- Lower shell and foot of an obstacle sensor on a toy quadcopter's back.
- Datum: mounting face, under the receiver; y forward, z up, mm.
- From below, two 1.4 screws at (±5.6, 3.3) reach z 4.2. A socket, 6.4 × 4, centred at (0, 3.3) with its top at z −0.1, must be held down; three leads rise from it.
- A key on the face, 14 × 0.9 × 1.2 high, lies at y −2. The foot must fit one way only.
- Circuit board 21.6 × 21 × 0.8, underside at z 11.6.
- Upper shell: seam at z 14.4, 25 wide, y −11 to 13.3, with a raised band 25.9 wide from y 8.7 forward; 1.4 × 5 screws from below at (8.6, −7.1) and (−8.6, 9.4).
- Emitter sleeves, 4.6 across: front z 15.4 and rear z 15.2, both 8° up; sides z 14.4, y 1.5, level.
- The box weighs 4.5 g; a crash gives 100 g.

Shell and foot are one PP moulding, which saves a joint between them. The foot is a hollow stem, 17 × 12 outside, with the leads inside.

In a crash 4.4 N act about 14 above the face. Tipping forward, the stem turns on the foot of its front rib, 6.1 ahead of the screws, so each screw holds about 5 N. Should that thin rib give, the stem turns on its front edge, only 4 ahead, and each holds about 8 N. A 1.4 screw with 4.2 of thread in PP carries that.

The screw bosses fill the stem's front corners. Turned round on the spot, they land on the key and the stem will not seat. But turned round with its holes over the screws, the stem stands 3.6 further forward, and a plain one would clear the key by 0.8 and could be screwed down facing aft. So the middle of its front wall has a rib 0.9 thick, as tall as the stem and reaching y 9.4 at the face. Turned round, that rib reaches y −2.8, lands across the whole key, and the stem will not seat. From each boss a thin rib reaches inward over the socket's end, so the same two screws also trap the socket.

Above, two corner seats and two posts support the board at z 11.6. The upper shell's screws pass through the seats with their heads sunk into them. Round notches in the rim take the sleeves, which the closing seam traps. The shell's walls are about 0.9, and the mould parts at that seam without side cores.

CAD program (CadQuery, mm):

```python
"""Sensor base. It stands on the saddle, whose top is the brief's mounting face and lies here at z 38.8 (SADDLE_TOP), not at 0."""

import math
import cadquery as cq

SIDES = (1, -1)
DRAFT = 1
LEAD_IN = 0.3
SADDLE_Y = 1.5
SADDLE_TOP = 38.8
SCREW_D = 1.4
PILOT_D = 1.1
CLEAR_D = 1.6
HEAD_ROOM_D = 3
BOSS_D = 3.2
PILOT_DEPTH = 5
BOX_W, BOX_REAR, BOX_FRONT, BAND_Y, BAND = 25, -11, 13.3, 8.7, 0.45
BOX_Z = 47.9
SEAM_Z = 53.2
BOX_DRAFT = 2
BOX_R = 1.5
BOX_WALL = 0.9
STEM_W, STEM_L, STEM_R, STEM_RECESS_W, STEM_RECESS, STEM_WALL = 17, 12, 1.5, 10.5, 0.6, 1.15
PORTS = [((0, BOX_FRONT), 54.2, 90, 8), ((BOX_W / 2, SADDLE_Y), SEAM_Z, 0, 0), ((0, BOX_REAR), 54, 270, 8), ((-BOX_W / 2, SADDLE_Y), SEAM_Z, 180, 0)]
SLEEVE_D = 4.6
SENSOR_BOARD_Z = 50.4
BOX_SCREWS, BOX_PINS, BOX_HEAD_Z = [(8.6, -7.1), (-8.6, 9.4)], [(-8.6, -7.1), (9.2, 10)], 49.3
WELL_Y, STEM_SCREW_X, STEM_BOSS_TOP, STEM_RIB = 3.3, 5.6, 44.4, (2.4, 2)  # the ribs' inner end and height
STEM_SCREWS = [(side * STEM_SCREW_X, WELL_Y) for side in SIDES]
KEY_RIB_Y = 9.5  # front of the stem's rib under the box; its draft leaves 9.4 at the face


def block(size, radius, places, z0, z1, angle=DRAFT):
    """Rounded blocks that have this size at z0 and narrow toward z1 by that angle, or widen if the angle is negative."""
    plan = cq.Sketch().rect(*size).vertices().fillet(radius)
    plane = cq.Plane(origin=(0, 0, z0), xDir=(1, 0, 0), normal=(0, 0, z1 - z0))
    prism = cq.Workplane(plane).placeSketch(plan).extrude(abs(z1 - z0), taper=angle).val()
    return cq.Workplane("XY").pushPoints(places).eachpoint(lambda place: prism.moved(place))


def both_sides(points):
    return [(side * x, y) for side in SIDES for x, y in points]


def pilot(mouth, depth=PILOT_DEPTH):
    """A pilot hole for a tapping screw, with its lead-in; it runs upward from its mouth."""
    taper = depth / 2 * math.tan(math.radians(0.75 * DRAFT))
    return (
        cq.Workplane("XZ")
        .polyline([(0, 0), (SCREW_D / 2 + 0.05, 0), (PILOT_D / 2 + taper, LEAD_IN), (PILOT_D / 2 - taper, depth), (0, depth)])
        .close()
        .revolve(360, (0, 0, 0), (0, 1, 0))
        .translate(mouth)
    )


BOX_Y, BOX_L = (BOX_FRONT + BOX_REAR) / 2, BOX_FRONT - BOX_REAR


def port_plane(port):
    """On the box's wall, with z looking out and x along the wall."""
    (x, y), z, heading, tilt = port
    h, t = math.radians(heading), math.radians(tilt)
    return cq.Plane(
        origin=(x, y, z),
        xDir=(-math.sin(h), math.cos(h), 0),
        normal=(math.cos(h) * math.cos(t), math.sin(h) * math.cos(t), math.sin(t)),
    )


def box_room():
    return block((BOX_W - 2 * BOX_WALL, BOX_L - 2 * BOX_WALL - 0.1), 0.8, [(0, BOX_Y - 0.05)], SEAM_Z, BOX_Z + BOX_WALL, BOX_DRAFT)


def box_shell():
    """The lower half of the sensor box, with its raised band and the notches for the sleeves."""
    body = block((BOX_W, BOX_L - 2), BOX_R, [(0, BOX_Y - 1)], SEAM_Z, BOX_Z, BOX_DRAFT)
    band = block((BOX_W + 2 * BAND, BOX_FRONT - BAND_Y), BOX_R, [(0, (BOX_FRONT + BAND_Y) / 2)], SEAM_Z, BOX_Z - BAND, BOX_DRAFT)
    body = body.faces("<Z").edges().fillet(BOX_R - 0.4)
    band = band.faces("<Z").edges().fillet(BOX_R - 0.4)
    shell = body.union(band).cut(box_room())
    for port in PORTS:
        shell = shell.cut(cq.Workplane(port_plane(port)).circle(SLEEVE_D / 2 + 0.05).extrude(2 * BOX_WALL, both=True))
    return shell


def stem_bore():
    return block((STEM_W - 2 * BOX_WALL, STEM_L - 2 * STEM_WALL - 2 * STEM_RECESS), 0.8, [(0, SADDLE_Y)], BOX_Z + BOX_WALL, SADDLE_TOP)


def make_sensor_base():
    stem = block((STEM_W, STEM_L), STEM_R, [(0, SADDLE_Y)], BOX_Z, SADDLE_TOP)
    stem = stem.cut(block((STEM_RECESS_W, 2), 0.4, [(0, SADDLE_Y + way * (STEM_L / 2 + 1 - STEM_RECESS)) for way in SIDES], BOX_Z, SADDLE_TOP, -DRAFT))
    # The rib that lands on the saddle's key if the stem is turned round with its holes over the screws
    wall_y = SADDLE_Y + STEM_L / 2 - STEM_RECESS - STEM_WALL / 2  # the middle of the front wall
    stem = stem.union(block((BOX_WALL, KEY_RIB_Y - wall_y), 0.2, [(0, (KEY_RIB_Y + wall_y) / 2)], BOX_Z, SADDLE_TOP, DRAFT / 2))
    base = box_shell().union(stem).cut(stem_bore())

    # Bosses for the saddle's screws in the stem's front corners, with ribs that hold the socket down
    reach, height = STEM_RIB
    bosses = block((2 * BOSS_D, 2 * BOSS_D), BOSS_D / 2, both_sides([(STEM_SCREW_X + BOSS_D / 2, WELL_Y + BOSS_D / 2)]), STEM_BOSS_TOP, SADDLE_TOP, -DRAFT / 2)
    base = base.union(stem_bore().intersect(bosses))
    base = base.union(block((STEM_SCREW_X - reach, BOX_WALL), 0.2, both_sides([((STEM_SCREW_X + reach) / 2, WELL_Y)]), SADDLE_TOP, SADDLE_TOP + height))
    for x, y in STEM_SCREWS:
        base = base.cut(pilot((x, y, SADDLE_TOP), PILOT_DEPTH - 0.2))

    # Seats for the board, with the screws' heads sunk into them
    seats = block((6, 6), 1.5, [(x + math.copysign(0.6, x), y + math.copysign(0.6, y)) for x, y in BOX_SCREWS], SENSOR_BOARD_Z, BOX_Z, -DRAFT)
    base = base.union(box_room().intersect(seats))
    pin_height = SENSOR_BOARD_Z - BOX_Z - BOX_WALL
    pins = (
        cq.Workplane("XY", origin=(0, 0, BOX_Z + BOX_WALL))
        .pushPoints(BOX_PINS)
        .circle(1.8 / 2 + pin_height * math.tan(math.radians(DRAFT)))
        .extrude(pin_height, taper=DRAFT)
    )
    base = base.union(pins)
    screws = cq.Workplane("XY", origin=(0, 0, BOX_Z - BAND)).pushPoints(BOX_SCREWS)
    heads = screws.circle(HEAD_ROOM_D / 2).extrude(BOX_HEAD_Z - BOX_Z + BAND)
    holes = (
        cq.Workplane("XY", origin=(0, 0, BOX_Z - BAND))
        .pushPoints(BOX_SCREWS)
        .circle(CLEAR_D / 2)
        .extrude(SEAM_Z - BOX_Z)
    )
    return base.cut(heads).cut(holes)


result = make_sensor_base()
```
